The robot's turret needs a hard stop at each end of its swing, and one fixed pin serves both.

It stands upright in an iron boss on the pedestal, 168 mm from the turning axis. Take the boss's face as zero. The iron below is solid for 40 mm and will be bored to suit you. The turret's iron dog comes round with its lower edge at 20 mm. From 41 mm up the turret's belt case passes over the pin, so stay below that.

A polyurethane sleeve, 26 mm outside and 36 mm long, will be bought to fit your pin and takes the knock.

The drive can stall against the stop with 2,000 N m, which is 12 kN at the pin, from either side. In a runaway the pin must give way before the dog breaks: keep the force under 35 kN. It must then be cheap to renew. 300 a year, plus spares.

This pin must hold 12 kN and bend before 35 kN, so its free part is sized as a fuse. It is turned from 42CrMo4, which is tough enough to bend rather than snap.

The dog bears between 20 and 36 mm up, on average at 28 mm. A neck of 16 mm with a yield of about 900 MPa bends fully at 16³/6 × 900 = 614 N m. That is 22 kN at 28 mm, 31 kN if the dog bears only at its lower edge and 17 kN if only at the sleeve's top. All three lie between stall and limit. At stall the surface of the neck reaches about 830 MPa, so the steel must really have that yield. The standard promises 900 MPa only up to 16 mm of thickness, so the pin must be hardened and tempered after turning.

It must not come out too hard either. The standard lets the tensile strength run to 1,300 MPa, and so strong a neck could push back with 44 kN at the dog's lower edge and break the dog. There 35 kN allows 1,025 MPa. So temper the pin to 30 to 32 HRC, which is about 970 to 1,020 MPa tensile with a yield of some 850 to 900 MPa, and check the hardness of each batch.

In the boss the pin is 20 mm thick and 31 mm deep. It slides in with 0.04 mm of play and is set with retaining compound, which heat loosens when the pin is renewed. It tapers to the neck over the last 2 mm below the face, so the bend stays out of the bore. It stands 39 mm free: 3 mm above the sleeve and 2 mm under the belt case.

The part in CadQuery (millimetres):

```python
"""J1 stop pin, upright. z = 0 is its foot, 31 mm below the boss's face."""

import cadquery as cq

LEAD_IN = 1
PLAY, WIDE_PLAY = 0.04, 0.1  # off the diameter of a pilot, and of one that is over 100 or anodised

STOP_PIN = (20, 70)
STOP_SUNK = 31
STOP_NECK = 16  # the pin is tough, and thinner where it stands free: an overrun bends it there, and it is renewed


def fit(d):
    return (d - (PLAY if d <= 100 else WIDE_PLAY)) / 2


STOP_PIN_PROFILE = [
    (0, 0),
    (fit(STOP_PIN[0]), 0),
    (fit(STOP_PIN[0]), STOP_SUNK - 2),
    (STOP_NECK / 2, STOP_SUNK),
    (STOP_NECK / 2, STOP_PIN[1]),
    (0, STOP_PIN[1]),
]

result = (
    cq.Workplane("XZ")
    .polyline(STOP_PIN_PROFILE)
    .close()
    .revolve(360, (0, 0, 0), (0, 1, 0))
    .faces("<Z or >Z")
    .edges()
    .chamfer(LEAD_IN)
)
```
